- Soft foot under a quadcopter's leg; it meets grass, gravel and floors first.
- Datum: underside of the leg's sole, x outward from the craft, rotor axis at x = 0.
- Sole: a horseshoe with a round nose of 20.4 mm radius about x = -7, open toward the craft. Its underside is flat from x = -15.5 outward; nearer the craft it curves up into the leg.
- A curved rib hangs 5 mm below the sole, with its outer face at 16.4 mm radius about the same centre, over 160 degrees.
- The ground is 18 mm below the sole.
- Load: 30 N upward in a hard landing, or 15 N sideways.
- 80,000 a year.

The pad fills the 18 mm between sole and ground. Bead foam suits it: it is light at the end of an arm, does not mark floors, and crushes locally on a stone. It is moulded to shape with steam, so nothing has to be cut.

The wall is 6 mm thick at the sole and stands out 2 mm past the sole's edge, to 22.4 mm radius. Its inner face then meets the rib at the sole. Lower down the pad's taper and the rib's own 1 degree open a gap, 0.2 mm at the rib's lower edge; glue must fill it, so that sideways pushes go into the rib as well as into the glue under the sole. At the top about 295 mm² of the pad's section lies under the sole, and 30 N over that is 0.1 MPa. The lower edge is narrower and rounded by 1 mm, so it yields first.

The arms of the horseshoe stop at x = -15, about 10 mm past the ends of the rib. The sides taper by 1.5 degrees toward the ground, for release from the mould.

The taper leaves 5 mm of wall at the ground, and that is why the pad stands out past the sole. A 4 mm wall, flush with the sole's edge, would thin to 3.1 mm there. That is about one ordinary bead of 3 mm across, so the edge would fill badly and crumble.

CAD program (FreeCAD, mm):

```python
"""Foot pad. z = 0 is the axis of the craft's arm: the sole's underside lies at z = -94, the ground at z = -112."""

import math

import FreeCAD as App
import Part
from FreeCAD import Vector

ARM_Z = 112
DRAFT = 1.5
FOOT_X = -7
FOOT_HEEL = -15
PAD_H, PAD_R, PAD_T = 18, 22.4, 6  # wider than the sole: the taper leaves 5 mm of wall at the ground
PAD_Z = PAD_H - ARM_Z


def profile(z, inset):
    """U-shaped outline at height z, drawn in by inset on all sides."""
    outer = PAD_R - inset
    inner = PAD_R - PAD_T + inset
    heel = FOOT_HEEL + inset

    def line(x1, y1, x2, y2):
        return Part.LineSegment(Vector(x1, y1, z), Vector(x2, y2, z)).toShape()

    def arc(y1, x_mid, y2):
        return Part.Arc(Vector(FOOT_X, y1, z), Vector(x_mid, 0, z), Vector(FOOT_X, y2, z)).toShape()

    return Part.Wire([
        line(heel, -outer, FOOT_X, -outer),
        arc(-outer, FOOT_X + outer, outer),
        line(FOOT_X, outer, heel, outer),
        line(heel, outer, heel, inner),
        line(heel, inner, FOOT_X, inner),
        arc(inner, FOOT_X + inner, -inner),
        line(FOOT_X, -inner, heel, -inner),
        line(heel, -inner, heel, -outer),
    ])


taper = PAD_H * math.tan(math.radians(DRAFT))
pad = Part.makeLoft([profile(PAD_Z, 0), profile(-ARM_Z, taper)], True, True)
pad = pad.makeFillet(1, [e for e in pad.Edges if e.CenterOfMass.z < -ARM_Z + 0.01])

result = pad
Part.show(result)
```
